The arms of a spraying drone fold by hand about a steel pin. A flat-faced aluminium knuckle turns between two fixed aluminium ears, and this part fills the gap on either side of it.

Requirements:
- Pin: 12 mm diameter. Knuckle face: 24 mm diameter. Gap to the ear: 1 mm.
- It must stay on the knuckle while the arm is pushed sideways in between the ears, before the pin is there. The knuckle's face may be drilled.
- A nut on the pin draws the ears together. The arm should then move smoothly, but not swing freely.
- Turn: up to 135 degrees, a few times a day, without grease.
- Load along the pin: up to 425 N in flight.
- Dust, spray and wash water reach it.
- 240,000 a year.

Bare aluminium faces would gall, and grease would hold dust. Acetal slides dry on aluminium and takes up little water, so the 1 mm thickness stays true.

The plate is a ring 21 mm across with a 12.2 mm bore, which clears the pin. Inside the bevel its flat face measures about 167 mm², so 425 N presses it with 2.6 MPa, besides the nut's pull.

Two pegs, 2.5 mm long and 8.5 mm either side of the centre, hold it on the knuckle. They are 2.09 mm thick for a press fit in 2 mm holes, with tapered ends to find them. They also make the plate turn with the knuckle, so all sliding takes place on the ear. The outer edge is bevelled by 0.3 mm over 1 mm of width, which leads it in between the ears. Ring and pegs come out of a plain two-part mould, gated on the rim.

The part in build123d (millimetres):

```python
"""Friction plate. Its bevelled rim leads the knuckle in between the ears."""

from build123d import *

PIVOT_D = 12
KNUCKLE_D = 24
FRICTION_T = 1
FRICTION_PEGS, FRICTION_PEG = (-8.5, 8.5), (2, 2.5)  # keep a friction plate on the knuckle while the arm goes in


def outline(corners, plane=Plane.XY):
    """A sketch through corners (x, y) or (x, y, radius)."""
    with BuildSketch(plane) as sketch:
        with BuildLine():
            Polyline(*[p[:2] for p in corners], close=True)
        make_face()
        for x, y, r in (p for p in corners if len(p) > 2 and p[2]):
            fillet(sketch.vertices().sort_by_distance((x, y, 0))[0], r)
    return sketch.sketch


def turned(profile, mode=Mode.ADD, plane=Plane.XY, at=(0, 0)):
    """Revolves a profile of (r, z) about the plane's normal."""
    origin = plane.from_local_coords((*at, 0))
    revolve(outline(profile, Plane(origin, plane.x_dir, -plane.y_dir)), Axis(origin, plane.z_dir), mode=mode)


r, bore, (d, long) = KNUCKLE_D / 2 - 1.5, PIVOT_D / 2 + 0.1, FRICTION_PEG
with BuildPart() as plate:
    turned([(bore, 0), (r, 0), (r, FRICTION_T - 0.3), (r - 1, FRICTION_T), (bore, FRICTION_T)])
    for x in FRICTION_PEGS:
        turned([(0, 0), (d / 2 + 0.045, 0), (d / 2 + 0.045, 0.6 - long), (d / 2 - 0.2, -long), (0, -long)], at=(x, 0))

result = plate.part
```
